A deep-heat treatment head sends radio-frequency current through the skin, from a round centre electrode to a ring round it. Your part holds the two apart and carries two temperature probes.

Datum: the skin face, sizes inward along the axis. The ring's bore is 28 mm for the first 5 mm, then 24 mm down to 9. The centre electrode has a 15.9 mm head, 3 mm thick, that must end flush with the skin face, and a 7.6 mm shank that runs on to 11 mm for its wire. The probes are 1.6 mm thick and 10 mm long, with a 2.6 mm collar at the wire end. Their tips must lie flush in the skin face, close to the centre electrode's edge, where the skin gets hottest.

The head presses with up to 50 N. Skin stays below 42 °C. Oil, gel and disinfectant. 300 a year.

The part must insulate, keep its shape at skin temperature, take fine steps and withstand oil and disinfectant, so it is turned from unfilled PEEK rod. At the skin it leaves 6 mm between the two metals. Polycarbonate is cheaper, but oil and many disinfectants crack it where turning and drilling leave stress, and the thin walls at the probes would go first and let gel in between the metals. PEEK costs far more by weight, but the part weighs under 6 g.

Adhesive holds poorly on smooth PEEK. So the outside, the recess and the holes are roughened with fine abrasive, the probes' holes with abrasive cord, and wiped with solvent before gluing. The skin face stays smooth, so that it wipes clean.

The outside is stepped like the ring: 27.9 mm for the first 5 mm, then 23.9 mm. The shoulder stops it in the ring, so the 50 N passes through a solid step, while adhesive in the 0.05 mm gap seals it and keeps it in. In front, a recess 16 mm wide and 3 deep takes the electrode's head flush. An 8 mm bore passes its shank.

The part is 10 mm thick, exactly the probes' length. With their collars on the back, their tips are flush in front. Their two 1.7 mm holes lie on a 20 mm circle, so each probe's centre is 2 mm from the electrode's edge. That leaves walls of about 1.1 mm, both to the recess and to the narrow part's outside.

CAD program (CadQuery, mm):

```python
"""Insulator, of unfilled PEEK. z = 0 is on the shoulder and z points inward: the skin face is at z = -5, the back at z = 5.
The outside, the recess and the holes are roughened for the adhesive; the skin face stays smooth."""

import cadquery as cq

LEAD_IN = 0.5

INSULATOR_DS, CENTRE_DS = (28, 24), (16, 8)
SKIN_SENSORS = [(10, 0), (-10, 0)]


def make_insulator():
    (face, shank), (recess, bore) = INSULATOR_DS, CENTRE_DS
    return (
        cq.Workplane("XY", origin=(0, 0, -5))
        .circle((face - 0.1) / 2)
        .extrude(5)
        .faces(">Z")
        .edges()
        .chamfer(LEAD_IN)
        .faces(">Z")
        .workplane()
        .circle((shank - 0.1) / 2)
        .extrude(5)
        .faces(">Z")
        .edges()
        .chamfer(LEAD_IN)
        .faces(">Z")
        .workplane()
        .hole(bore)
        .pushPoints(SKIN_SENSORS)
        .hole(1.7)
        .faces("<Z")
        .workplane()
        .hole(recess, 3)
    )


result = make_insulator()
```
